Closes the electronics bay of a farm drone, under an outer canopy, and carries the satellite and compass module. Positions are from the bay's vertical axis.

- The bay is round, 156 mm in bore, with a 2.4 mm wall. A 2 mm foam ring on its rim is to be squeezed to 1.3 mm.
- Six M3 threaded posts stand at 85 mm radius, 60° apart, the first to the right. Their tops are level with the squeezed foam.
- The module is 50 mm across, weighs 40 g and is stuck down flat, centred 88 mm forward, away from the battery lead in the bay.
- Two thin leads enter through a bought grommet (12 mm hole, 2 mm panel), 46 mm behind the axis.
- A barometer inside needs outside air pressure.
- Dew and dust get under the canopy. The lid is removed for repairs.
- 5,000 a year.

The posts set the height, so the lid only has to be flat and reach them. It is a 2 mm ABS disc, 166 mm across, moulded in a plain two-plate tool. Two millimetres is also what the grommet needs.

Six rounded ears carry the screw holes past the disc's edge. At the front the same sheet runs on as a round shelf, 50 mm wide, so the compass sits 88 mm forward without a bracket.

A lip under the disc, 3 mm deep, drops 1.7 mm into the bay once the foam is squeezed. It roughly centres the lid, with about 1.2 mm of play all round, before the screws go in. Its outer radius is 77 mm, which keeps it inside the foam ring.

The 12 mm hole for the grommet passes both leads and lets the barometer breathe. That leaves one small opening in the seal. The canopy above keeps rain off it, but not dew and dust, and the grommet's 8 mm bore alone would let both in round the leads. So a plug of open-cell foam fills that bore, 10 mm across and 6 mm long, slit to go round the leads. It lets air through and catches dust and drips. Squeezed to 8 mm, it stays in by itself. For repairs it is picked out before the lid is lifted, so that the leads can slide through the grommet, and pushed back afterwards.

CAD program (build123d, mm):

```python
"""Bay lid."""

import math
from build123d import *

ARMS = 6
M3_CLEAR = 3.4
BAY_R = 78
LID_SCREW_R, LID_R, LID_T, LID_HOLE_AT, LID_HOLE = 85, 83, 2, (0, 46), 12
GNSS_D = 50
GNSS_Y = -88


def sin(angle):
    return math.sin(math.radians(angle))


def cos(angle):
    return math.cos(math.radians(angle))


def tan(angle):
    return math.tan(math.radians(angle))


def turned(profile, mode=Mode.ADD):
    """Revolves a profile of (radius, z) about Z."""
    with BuildSketch(Plane.XZ) as half:
        Polygon(*profile, align=None)
    revolve(half.sketch, Axis.Z, mode=mode)


def rounds(points, d, start, end, draft=0, mode=Mode.ADD, plane=Plane.XY):
    """Round bosses, d across at start and narrowing toward end."""
    narrow = d / 2 - abs(end - start) * tan(draft)
    axes = [Plane(plane.from_local_coords((x, y, start)), z_dir=plane.z_dir * (end - start)) for x, y in points]
    add([Solid.make_cone(d / 2, narrow, abs(end - start), axis) if draft else Solid.make_cylinder(d / 2, abs(end - start), axis) for axis in axes], mode=mode)


def holes(points, d, start, end, draft=0, plane=Plane.XY):
    rounds(points, d, start, end, draft, Mode.SUBTRACT, plane)


def polar(radius, count, start=0):
    return [(radius * cos(start + 360 / count * k), radius * sin(start + 360 / count * k)) for k in range(count)]


with BuildPart() as lid:
    with BuildSketch():
        Circle(LID_R)
        with PolarLocations(LID_SCREW_R - 1, ARMS):
            Circle(6.5)
        with Locations((0, GNSS_Y)):  # shelf of the satellite module
            Circle(GNSS_D / 2)
    extrude(amount=LID_T)
    turned([(BAY_R - 2.6, 0), (BAY_R - 2.4, -3), (BAY_R - 1.4, -3), (BAY_R - 1, 0)])  # locating lip
    holes(polar(LID_SCREW_R, ARMS), M3_CLEAR, 0, LID_T)
    holes([LID_HOLE_AT], LID_HOLE, 0, LID_T)  # passes two leads, and vents the barometer through the foam plug in the grommet

result = lid.part
```
